Each of the two links of a robot arm has a toothed belt, tightened by an idler that is drawn outward. This part carries the idler on the link's floor. Places count from the idler's axis, heights from the floor.

- Idler: M6 stud. Its teeth are 17 mm high, begin 0.5 mm above its seat, and must span a belt that lies from 8 to 23 mm.
- The belt's back runs 17 mm outward of the axis.
- Clamping: two M4 screws from below, 8 mm outward and 20 mm to either side, in slots that allow ±5 mm. Belt dust must not fall through these slots.
- Jack: an M5 stud at height 9 pulls outward, in line with the axis.
- The link's wall stands at least 27 mm outward.
- Force: the belt bends by 14.6° over the idler. With 785 N in it, it pushes inward with 200 N.
- 240 a year, two to a robot.

The belt's height decides the thickness. For the idler's teeth to span the belt, its seat must lie 5.5 to 7.5 mm above the floor; I take 6 mm. That leaves the M6 stud nearly one diameter of thread, enough in steel, whereas aluminium would want about 9 mm. So the slide is milled from 304 plate, which also needs no coating where it rubs.

The plate measures 52 x 34 mm. Wherever slots and wall let it go, it still covers both slots, by at least 3 mm, and keeps the dust in the link.

The jack pulls at 9 mm, above the plate, so a lip 14 mm high rises at the back. It is 5 mm thick and fits between belt and wall, with 2 mm to the belt's back and 3 mm to the wall. The pull of 200 N acts 3 mm above the lip's root: 600 N mm / 83 mm³ = 7 MPa.

The part in CadQuery (millimetres):

```python
"""Idler slide."""

import cadquery as cq

SLIDE, SLIDE_T, SLIDE_LIP, SLIDE_SCREWS = (52, 34), 6, (5, 14), [(-20, 8), (20, 8)]
SLIDE_BACK = 24  # from the idler to the back of the lip that the jack's stud draws
JACK_UP = 9

slide = (
    cq.Workplane("XY", origin=(0, SLIDE_BACK - SLIDE[1] / 2, 0))
    .box(*SLIDE, SLIDE_T, centered=(True, True, False))
    .edges("|Z")
    .fillet(3)
    .faces(">Z")
    .workplane(origin=(0, 0, SLIDE_T))
    .pushPoints(SLIDE_SCREWS)
    .hole(4)
    .faces(">Z")
    .workplane(origin=(0, 0, SLIDE_T))
    .hole(6)
)

lip = cq.Workplane("XY", origin=(0, SLIDE_BACK - SLIDE_LIP[0] / 2, 0)).box(
    20, *SLIDE_LIP, centered=(True, True, False)
)

result = (
    slide.union(lip)
    .faces(">Y")
    .workplane(origin=(0, SLIDE_BACK, JACK_UP))
    .hole(5, SLIDE_LIP[0])
)
```
